Dust must stay out of a control cabinet with two doors. Along the top and the bottom of its opening we need an edge that presses into the doors' sponge tape.

Datum: the cabinet's front plane and the opening's edge. The opening is 1230 mm wide, with at least 35 mm of flat steel beyond its edge. The shut doors' inner faces are 23.1 mm in front of the plane. Their tape is 5 mm thick and should be squeezed by 1.5 mm. Similar edges run up both sides, just outside the opening.

Where the doors meet, in the middle, each has a 1.9 mm rim reaching to 5 mm from the plane, with 4 mm between the rims. The right door's 8 mm slide bolts shoot outward past this edge at top and bottom, 80 mm right of the middle, 9.75 mm in front of the plane. 60 a year, two per cabinet.

The tape's face is 23.1 - 5 = 18.1 mm from the cabinet, and 1.5 mm of squeeze makes the edge 19.6 mm high. A plain angle does it: 1.9 mm DC01, laser cut and folded, with an 18 mm foot that is welded to the cabinet and coated with it.

At 1233.8 mm it is two sheet thicknesses longer than the opening, so it meets the upright edges at the corners.

The doors' rims would strike it in the middle, so a notch 9.8 mm wide goes through the upright leg. The rims take 7.8 mm of that, which leaves 1 mm on each side.

The bolts pass through 8.5 mm holes and catch behind the leg, so the rail is also their keeper. Only one hole is used in each place, but I make two, 80 mm to either side. Then the same piece fits at the top and, turned round, at the bottom.

The holes end 9.75 - 4.25 - 3.8 = 1.7 mm from the bend, less than the sheet's thickness, and folding would pull them out of round. So they are laser cut at 4 mm, which leaves 9.75 - 2 - 3.8 = 3.95 mm, and drilled out to 8.5 mm after folding.

The bare rail lets dust in: through the unused 8.5 mm hole, and through the notch, which stays open 5 mm high under the rims and 1 mm wide beside them. So each rail, once coated, gets a rubber plug in its unused hole and a block of soft sponge, 20 mm wide, 16 mm deep and 22 mm high, glued to the foot and to the back of the leg, across the notch. It must touch the leg on both sides of the notch, or dust passes between them. Its top, 1.9 + 22 = 23.9 mm from the cabinet, presses on the doors' inner faces, because their tape ends 1.9 mm short of the rims. A 6 mm slot in the block, down to 8 mm from the cabinet, takes the rims; they are 7.8 mm across and reach to 5 mm, so they press into its sides and floor.

CAD program (CadQuery, mm):

```python
"""Seal rail."""

import cadquery as cq

SHEET = 1.9
PLATE = 6.35
PANEL_GAP = 4
BOLT_D = 8
BOLT_AXIS = 7
BOLT_INSET = 80
CABINET_X, CABINET_Y, CABINET_LIP = (-1420, -120), (-1600, -1025), 35
CABINET_FACE = -1625
DOOR_TAPE, UPSTAND_FOOT = (16, 5, 1.5), 18  # width, thickness, squeeze
UPSTAND = CABINET_Y[0] - CABINET_FACE - SHEET - DOOR_TAPE[1] + DOOR_TAPE[2]
OPENING = CABINET_X[1] - CABINET_X[0] - 2 * CABINET_LIP
BOLT_HEIGHT = CABINET_Y[0] - (CABINET_FACE + SHEET + PLATE) - BOLT_AXIS


def upstand(length):
    """A folded angle, its bend's inside radius one thickness."""
    return (
        cq.Workplane("YZ")
        .polyline([
            (0, 0),
            (UPSTAND_FOOT, 0),
            (UPSTAND_FOOT, SHEET),
            (SHEET, SHEET),
            (SHEET, UPSTAND),
            (0, UPSTAND),
        ])
        .close()
        .extrude(length / 2, both=True)
        .edges(cq.selectors.NearestToPointSelector((0, SHEET, SHEET)))
        .fillet(SHEET)
        .edges(cq.selectors.NearestToPointSelector((0, 0, 0)))
        .fillet(2 * SHEET)
    )


def make_seal_rail():
    rail = upstand(OPENING + 2 * SHEET)
    bolt_holes = (  # laser cut at 4, drilled out after folding; the unused one is plugged
        cq.Workplane("XZ", origin=(0, 0, BOLT_HEIGHT))
        .pushPoints([(-BOLT_INSET, 0), (BOLT_INSET, 0)])
        .circle((BOLT_D + 0.5) / 2)
        .extrude(-SHEET)
    )
    notch = cq.Workplane("XY").box(
        2 * (PANEL_GAP / 2 + SHEET + 1), 2 * SHEET + 1, UPSTAND, centered=(True, False, False)
    )  # for the doors' meeting edges; a sponge block shuts it
    return rail.cut(bolt_holes).cut(notch)


result = make_seal_rail()
```
